Under the tip of a robot's boom, a bracket of two level plates carries a gripping head, and four equal legs join the plates. Seen from the middle of the lower plate's top face, the upper plate begins 140.5 mm higher. The lower plate measures 460 by 330 mm and the upper 440 by 300 mm. Hoses pass down the middle through a 120 mm hole in both. The lower plate has M16 threads at ±125 mm in both directions, which must stay free. Head and load weigh 4.1 kN, and hard braking along the bracket's length adds a tilting moment of about 640 N m. That makes 48 legs a year.

Strength hardly matters here. The tilting moment and the weight load one leg with about 3 kN, and its narrowest section, 95 by 19.05 mm, sees less than 2 MPa. What counts is a stiff foot, enough weld, and free space for hoses and screws.

So each leg is an upright plate along the bracket's length, 19.05 mm thick. Set with its inner face 80 mm from the middle, it clears the hoses' hole on one side and the M16 threads on the other.

It widens downward. The top runs from 45 to 140 mm from the middle, the foot from 30 to 215 mm, close to the lower plate's end. The long foot spreads the tilting load where the head is bolted on. Between opposite legs 60 to 90 mm stay open, so the hoses can be seen.

S355 plate, laser-cut, welded at top and foot, painted.

The model, in build123d:

```python
"""Yoke leg."""

from functools import cache
from build123d import *

T19 = 19.05
T25 = 25.4
BOOM_Z = 1935
HEAD_Z = 1750
HEAD_PLATE_L = 440
HANGER_H = BOOM_Z - HEAD_Z - T25


def slab(outline, thickness, radius=0, plane=Plane.XY, mode=Mode.ADD):
    """Sketch an outline, round its corners and extrude it."""
    with BuildSketch(plane) as sketch:
        Polygon(*outline, align=None)
        if radius:
            fillet(sketch.vertices(), radius)
    extrude(sketch.sketch, thickness, dir=plane.z_dir, mode=mode)


@cache
def make_yoke_leg():
    """One of four legs of the head's bracket, which is open in the middle.

    Drawn lying flat: x runs along the bracket from its middle, y up from the lower plate's top face, z through the thickness.
    """
    with BuildPart() as piece:
        slab([(30, 0), (HEAD_PLATE_L / 2 - 5, 0), (HEAD_PLATE_L / 2 - 15, 50), (140, HANGER_H - T19), (45, HANGER_H - T19)], T19)
    return piece.part


result = make_yoke_leg()
```
